A small single-acting air cylinder pushes a suction cup onto mouldings. This part is its housing. Heights are from the bore's floor.

- Bore 12 mm. The piston rests on the floor on a foot 8 mm across and 3 mm high. Its O-ring works between 6.3 and 18.3 mm.
- A rod cap, 14.94 mm in diameter, seats at 36 mm. A DIN 472 15 × 1 circlip holds it, with its groove starting at 39.4 mm.
- A 2.5 mm mounting plate lies on the front face at 42 mm, held by four M3 × 8 screws on an 18 mm square.
- Neighbouring screw heads stand 12.25 mm either side of the axis.
- Air enters from the side through an M5 hose fitting with an 8 mm sealing washer, below the piston's O-ring.
- Air at 6 bar, peaks of 8. The spring side must not trap air.
- 800 a year.

The screw heads allow 24.5 mm of width, so I take bright 24 mm square bar in 6061-T6. That leaves 6 mm of wall beside the bore. Pressure hardly loads it (as a thick wall, 0.8 × (12² + 6²) / (12² − 6²) = 1.3 MPa at the bore), but the M5 fitting needs the depth, and the M3 holes still keep 1.5 mm to the outside.

Bore and cap seat are cut in one set-up, because the cap guides the rod and must share the piston's axis. Hard anodising gives the O-ring a surface that wears slowly, and a 0.5 mm chamfer leads it in.

The port is centred 3 mm above the floor. Half of it opens beside the piston's foot, and its top edge stays 0.8 mm below the ring. A 1.5 mm vent on the opposite side, 29 mm up, lets the spring's room breathe. In work the ring stays below it, but at assembly the ring is pushed past it once. The vent's inner edge is drawn sharp and could nick the ring, so it must be deburred and rounded by about 0.2 mm before anodising. The floor is 3 mm thick. The M3 holes are blind, tapped 7 mm deep.

CAD program (build123d, mm):

```python
"""Cylinder body. z = 0 is the rear face, 3 mm below the bore's floor; the front face is at z = 45."""

import math
from build123d import *

PITCH = {3: 0.5, 4: 0.7, 5: 0.8, 6: 1, 12: 1}
DRILL_POINT = 140
EDGE = 0.5
PORT = 5  # M5, for the hose fitting
CYL_W = 24
CYL_L = 45
CYL_SCREW, CYL_SCREW_PITCH, CYL_PORT_Z = 3, 18, 6
CYL_TAP, CYL_DRILL = 7, 9
CYL_BORE = 12
CYL_FLOOR = 3
CYL_SEAT_D, CYL_SEAT_Z = 15, 39
CYL_VENT_D, CYL_VENT_Z = 1.5, 32
CLIP_GROOVE_D, CLIP_GROOVE_W, CLIP_Z = 15.7, 1.1, 42.4  # DIN 472 15 x 1
UP = (Align.CENTER, Align.CENTER, Align.MIN)


def rounded(points):
    """A flat outline through (x, y) or (x, y, corner radius)."""
    with BuildSketch() as flat:
        Polygon(*[p[:2] for p in points], align=None)
        for x, y, radius in (p for p in points if len(p) == 3 and p[2]):
            fillet(flat.vertices().sort_by_distance((x, y, 0))[0], radius)
    face = flat.sketch.face()
    return face if face.normal_at().Z > 0 else -face


def section(points):
    """The half section (radius, z) of a round piece."""
    return Plane.XZ * rounded(points)


def drill(at, along, d, depth, point=False, lead=0, lead_angle=45):
    """Cuts a hole into the piece in hand, with the drill's point and a lead-in if asked."""
    tip = d / 2 / math.tan(math.radians(DRILL_POINT / 2)) if point else 0
    mouth = [(d / 2 + lead, 0), (d / 2, lead / math.tan(math.radians(lead_angle)))] if lead else [(d / 2, 0)]
    plane = Plane(at, z_dir=along)
    revolve(plane * section([(0, 0), *mouth, (d / 2, depth), (0, depth + tip)]), Axis(at, along), mode=Mode.SUBTRACT)


def tap_blind(at, along, d, thread, depth):
    drill(at, along, d, thread)
    drill(at, along, d - PITCH[d], depth, point=True)


def cylinder_screws():
    return [(i * CYL_SCREW_PITCH / 2, j * CYL_SCREW_PITCH / 2) for i, j in ((-1, -1), (1, -1), (1, 1), (-1, 1))]


down = (0, 0, -1)
with BuildPart() as body:
    Box(CYL_W, CYL_W, CYL_L, align=UP)
    drill((0, 0, CYL_L), down, CYL_SEAT_D, CYL_L - CYL_SEAT_Z, lead=EDGE)
    drill((0, 0, CYL_SEAT_Z), down, CYL_BORE, CYL_SEAT_Z - CYL_FLOOR, lead=EDGE)
    drill((0, 0, CLIP_Z), (0, 0, 1), CLIP_GROOVE_D, CLIP_GROOVE_W)
    for x, y in cylinder_screws():
        tap_blind((x, y, CYL_L), down, CYL_SCREW, CYL_TAP, CYL_DRILL)
    drill((0, -CYL_W / 2, CYL_PORT_Z), (0, 1, 0), PORT, CYL_W / 2)
    drill((0, CYL_W / 2, CYL_VENT_Z), (0, -1, 0), CYL_VENT_D, CYL_W / 2)  # the spring's room breathes here

result = body.part
```
